- Covers the control box of a mobile robot and carries its laser scanner.
- Datum: middle of the seam with the box; rear is negative.
- Box: 240 x 146 outside, corner radius 6, wall 3. M4 threaded inserts at the seam, at -113, 0 and +113 across, by ±66.
- Scanner: 60 mm square, 0.37 kg, its base 50 above the seam and its centre at -31. It takes M3 screws from below, on a 40 mm square.
- A toggle switch with a 6 mm bush sits in the rear wall, 75 left of the middle and 20 up. Wiring rises some 25 into the lid.
- Light handling; dry weather only.
- 10 a year.

Ten lids a year do not pay for a mould, and this one needs a deep shell with pillars inside. I sinter it in PA12 with 3 mm walls, 50 high to set the scanner's base. The space beneath takes the switch and the wiring.

Six 12 mm pillars run from the roof to the seam, so long screws clamp solid plastic and do not bow the roof. Their holes are 4.8 mm, because sintered parts shrink unevenly over 240 mm and six fixed inserts must still line up. Recesses 4.5 deep sink the cap heads.

A tongue inside each end wall reaches 3 mm into the box, with 0.6 mm of play, and locates the lid sideways before the screws go in. The scanner's four 3.4 mm holes go straight through the roof. The upper edge is rounded by 2 mm and the seam edge chamfered.

The part in OpenSCAD (millimetres):

```openscad
// Main lid.

$fn = 96;

CLEAR_3 = 3.4;
BOX_W = 240;
BOX_L = 146;
LID_H = 50;
BOX_WALL = 3;
BOX_EDGE = 6;
BOX_Y = -99;
LID_SCREWS = [for (x = [-113, 0, 113], y = [-66, 66]) [x, y]];
LID_RECESS = 4.5;
LID_HOLE_D = 4.8;  // ISO 273 coarse, for sintered pieces
LID_RECESS_D = 8;
SUCTION_SWITCH_AT = [-75, 20];
SCANNER_Y = -130;
SCANNER_HOLES = 40;
TOP_FILLET = 2;
BOTTOM_CHAMFER = 0.6;
eps = 0.01;

SCANNER_SCREWS = [for (x = [-1, 1], y = [-1, 1]) [x, y] * SCANNER_HOLES / 2];

module block(x0, x1, y0, y1, z0, z1) {
    translate([x0, y0, z0]) cube([x1 - x0, y1 - y0, z1 - z0]);
}

// An upright prism with round corners.
module slab(width, length, radius, z0, z1) {
    translate([0, 0, z0])
        linear_extrude(z1 - z0)
            offset(r = radius)
                square([width - 2 * radius, length - 2 * radius], center = true);
}

// A round corner of the lid, with the top fillet and the bottom chamfer.
module corner() {
    rotate_extrude()
        polygon(concat(
            [[0, 0], [BOX_EDGE - BOTTOM_CHAMFER, 0], [BOX_EDGE, BOTTOM_CHAMFER]],
            [for (a = [0:5:90])
                [BOX_EDGE - TOP_FILLET + TOP_FILLET * cos(a),
                 LID_H - TOP_FILLET + TOP_FILLET * sin(a)]],
            [[0, LID_H]]
        ));
}

module shell() {
    difference() {
        hull()
            for (x = [-1, 1], y = [-1, 1])
                translate([x * (BOX_W / 2 - BOX_EDGE), y * (BOX_L / 2 - BOX_EDGE), 0])
                    corner();
        slab(BOX_W - 2 * BOX_WALL, BOX_L - 2 * BOX_WALL, BOX_EDGE - BOX_WALL,
             -eps, LID_H - BOX_WALL);
    }
}

// tongues that locate the lid in the box
module tongues() {
    wall = BOX_W / 2 - BOX_WALL;
    for (side = [0, 1])
        mirror([side, 0, 0]) {
            block(wall - 2.3, wall + eps, 10, 50, 0, 6);
            block(wall - 2.3, wall - 0.6, 10, 50, -3, eps);
        }
}

difference() {
    union() {
        shell();
        tongues();
        for (p = LID_SCREWS)
            translate(p) cylinder(d = 12, h = LID_H - BOX_WALL + eps);
    }
    for (p = LID_SCREWS)
        translate(p) {
            translate([0, 0, -eps]) cylinder(d = LID_HOLE_D, h = LID_H + 2 * eps);
            translate([0, 0, LID_H - LID_RECESS])
                cylinder(d = LID_RECESS_D, h = LID_RECESS + eps);
        }
    for (p = SCANNER_SCREWS)
        translate([p[0], SCANNER_Y - BOX_Y + p[1], LID_H - BOX_WALL - eps])
            cylinder(d = CLEAR_3, h = BOX_WALL + 2 * eps);
    translate([SUCTION_SWITCH_AT[0], -BOX_L / 2 - eps, SUCTION_SWITCH_AT[1]])
        rotate([-90, 0, 0])
            cylinder(d = 6.3, h = BOX_WALL + 2 * eps);
}
```
